Universal joints in a robot's ankles and waist swing between two cheeks. Each cheek needs a pivot that can be put in from outside once the joint's cross is in place.

- Cheek: 8 mm thick, aluminium, rounded end 30 mm across. Bore 10 H7 on the pivot axis, and six M2.5 threads on a 22 mm circle round it.
- Behind the cheek, almost touching it, the cross holds a PTFE-lined bush, bore 10.02 mm, 9 mm long. Its lined flange runs against the cheek and takes the thrust.
- Load: up to 2.1 kN across the axis, reversing.
- Motion: up to 45° to one side and 30° to the other, at every step.
- No grease; the pivot stays visible and gets touched.
- 180 pieces a year.

A plain pin would need a second part to keep it in. This one has a flange, so it slides in from outside and the cheek's six screws hold it against both turning and creeping out.

The pin is 9.98 mm in diameter and 17 mm long: 8 through the cheek and 9 through the bush, so nearly the whole lining carries. With the load in the bush's middle, the root sees 2,100 × 4.5/98 = 96 MPa. The lining bears 2,100/(10 × 9) = 23 MPa.

Stainless 303 cuts freely and needs no plating, which would spoil the fit and wear off in the dry bush. Pin and flange face are turned in one chucking, so the pin stands square to the cheek.

The flange is 29 mm across, just inside the cheek's end, and 3 mm thick. Counterbores 2 mm deep take most of each screw head. A chamfer at the tip finds the bush.

CAD program (OpenSCAD, mm):

```openscad
// Trunnion.
// A flanged pivot pin; its flange lies on z = 0.

$fn = 96;

RUNS = 0.02;  // pins in bushes are f7
LEAD = 0.5;   // lead-in chamfers
CLEAR = 2.9;  // M2.5
HEAD = 4.5;

PIN_D = 10;
BUSH_L = 9;
TRUNNION_D = 29;
TRUNNION_T = 3;
TRUNNION_SCREWS = 6;
TRUNNION_SCREWS_R = 11;
CHEEK_T = 8;

eps = 0.01;

// Revolves a section of [diameter, z] about the z axis.
module turned(corners) {
    rotate_extrude()
        polygon([for (c = corners) [c[0] / 2, c[1]]]);
}

// Clearance hole under the head's seat at z = 0, and a counterbore above it.
module screw_hole(grip, above) {
    translate([0, 0, -grip - eps])
        cylinder(d = CLEAR, h = grip + 2 * eps);
    cylinder(d = HEAD + 1, h = above + eps);
}

module trunnion() {
    pin = PIN_D - RUNS;
    length = CHEEK_T + BUSH_L;

    difference() {
        turned([
            [0, -length],
            [pin - 2 * LEAD, -length],
            [pin, LEAD - length],
            [pin, 0],
            [TRUNNION_D, 0],
            [TRUNNION_D, TRUNNION_T],
            [14, TRUNNION_T],
            [13, TRUNNION_T + 1],
            [0, TRUNNION_T + 1]
        ]);

        for (k = [0 : TRUNNION_SCREWS - 1])
            rotate([0, 0, k * 360 / TRUNNION_SCREWS])
                translate([TRUNNION_SCREWS_R, 0, 1])
                    screw_hole(1, TRUNNION_T - 1);
    }
}

trunnion();
```
